Small gear wanted for a slow turntable drive, 300 a year. Heights are from the shoulder of the gearhead's shaft.

The shaft is 22 mm in diameter and 39.5 mm long, with a 6 mm key, 32 mm long, and an M6 thread in its end for a 28 mm washer. It delivers up to 118 N m at 12 rpm, in both directions.

The large gear has 120 teeth of module 2.5 with 20° flanks. It spans 12 to 36 mm in height, and its axis is 172.5 mm away. The gearhead doesn't like side load, so a needle bearing for a 35 mm journal is fixed at 41.7 to 53.7 mm to support your part's free end.

The teeth are greased, inside a closed guard.

Centre distance and module leave 18 teeth, just enough to avoid undercut with standard 20° teeth. At 118 N m the tooth force is about 5 kN. Over the 24 mm of contact that bends the tooth roots to roughly 270 MPa, so I use 16MnCr5, case-hardened to 58 HRC.

The teeth run from 10 to 40 mm and overlap the large gear at both sides. Below them is a 36 mm hub, and above them a 35 mm journal, 14 mm long, for the needle bearing. Both are smaller than the 38.75 mm tooth root, so the hob runs out freely at either end.

The journal is hollow, 29 mm inside. The end washer and its screw sit in there and clamp the pinion to its shaft. Over the keyway's corners more than 5 mm of steel remains under the teeth. The blank is turned, broached and hobbed, then hardened and ground.

The part in FreeCAD (millimetres):

```python
"""Pinion."""

import FreeCAD as App
import Part
from FreeCAD import Vector
from math import acos, cos, degrees, pi, radians, sin, tan

KEY = 6  # DIN 6885 A, for 22 mm shafts
KEY_SHAFT_D = 22
KEYWAY_TO = 13.8
MODULE, BACKLASH = 2.5, 0.1
PINION_TEETH = 18
PINION_HUB = 10
PINION_WIDTH = 30
PINION_HUB_D = 36
PINION_JOURNAL_D = 35
PINION_JOURNAL = 14
PINION_RECESS_D = 29


def polar(r, angle):
    return Vector(r * cos(radians(angle)), r * sin(radians(angle)), 0)


def seated(d, depth, lead=0.5):
    """A bore with a lead-in."""
    bore = Part.makeCylinder(d / 2, depth)
    return bore.fuse(Part.makeCone(d / 2 + lead, d / 2, lead))


def gear_face(teeth):
    """Involute teeth of 20 degrees, with a tooth centred on +x."""
    pitch_r = MODULE * teeth / 2
    pressure = radians(20)
    base_r, root_r, tip_r = pitch_r * cos(pressure), pitch_r - 1.25 * MODULE, pitch_r + MODULE

    def involute(a):
        return tan(a) - a

    def half(r):
        return degrees(pi / 2 / teeth - BACKLASH / (2 * pitch_r) + involute(pressure) - involute(acos(min(base_r / r, 1))))

    start = max(base_r, root_r)
    radii = [start + (tip_r - start) * share for share in (0, 0.4, 1)]
    step = 360 / teeth
    edges = []
    for k in range(teeth):
        way = k * step
        rising = [polar(r, way - half(r)) for r in radii]
        falling = [polar(r, way + half(r)) for r in reversed(radii)]
        root = [polar(root_r, way + a) for a in (half(start), step / 2, step - half(start))]
        if start > root_r:
            edges.append(Part.LineSegment(polar(root_r, way - half(start)), rising[0]).toShape())
        edges.append(Part.Arc(*rising).toShape())
        edges.append(Part.Arc(rising[-1], polar(tip_r, way), falling[0]).toShape())
        edges.append(Part.Arc(*falling).toShape())
        if start > root_r:
            edges.append(Part.LineSegment(falling[-1], root[0]).toShape())
        edges.append(Part.Arc(*root).toShape())
    return Part.Face(Part.Wire(edges))


def keyway(length):
    return Part.makeBox(KEYWAY_TO, KEY, length, Vector(0, -KEY / 2, 0))


PINION_LENGTH = PINION_HUB + PINION_WIDTH
PINION_TOP, PINION_JOURNAL_R = PINION_LENGTH + PINION_JOURNAL, PINION_JOURNAL_D / 2 - 0.015
JOURNAL_CHAMFER = 0.8

gear = gear_face(PINION_TEETH).extrude(Vector(0, 0, PINION_WIDTH))
gear.translate(Vector(0, 0, PINION_HUB))
hub = Part.makeCylinder(PINION_HUB_D / 2, PINION_HUB)

journal = Part.makeCylinder(PINION_JOURNAL_R, PINION_JOURNAL - JOURNAL_CHAMFER, Vector(0, 0, PINION_LENGTH))
journal_end = Part.makeCone(
    PINION_JOURNAL_R, PINION_JOURNAL_R - JOURNAL_CHAMFER, JOURNAL_CHAMFER, Vector(0, 0, PINION_TOP - JOURNAL_CHAMFER)
)
recess = Part.makeCylinder(PINION_RECESS_D / 2, PINION_JOURNAL, Vector(0, 0, PINION_LENGTH))

pinion = gear.multiFuse([hub, journal, journal_end]).removeSplitter()
pinion = pinion.cut(recess)
pinion = pinion.cut(seated(KEY_SHAFT_D, PINION_LENGTH))
pinion = pinion.cut(keyway(PINION_LENGTH))

result = pinion.removeSplitter()
Part.show(result)
```
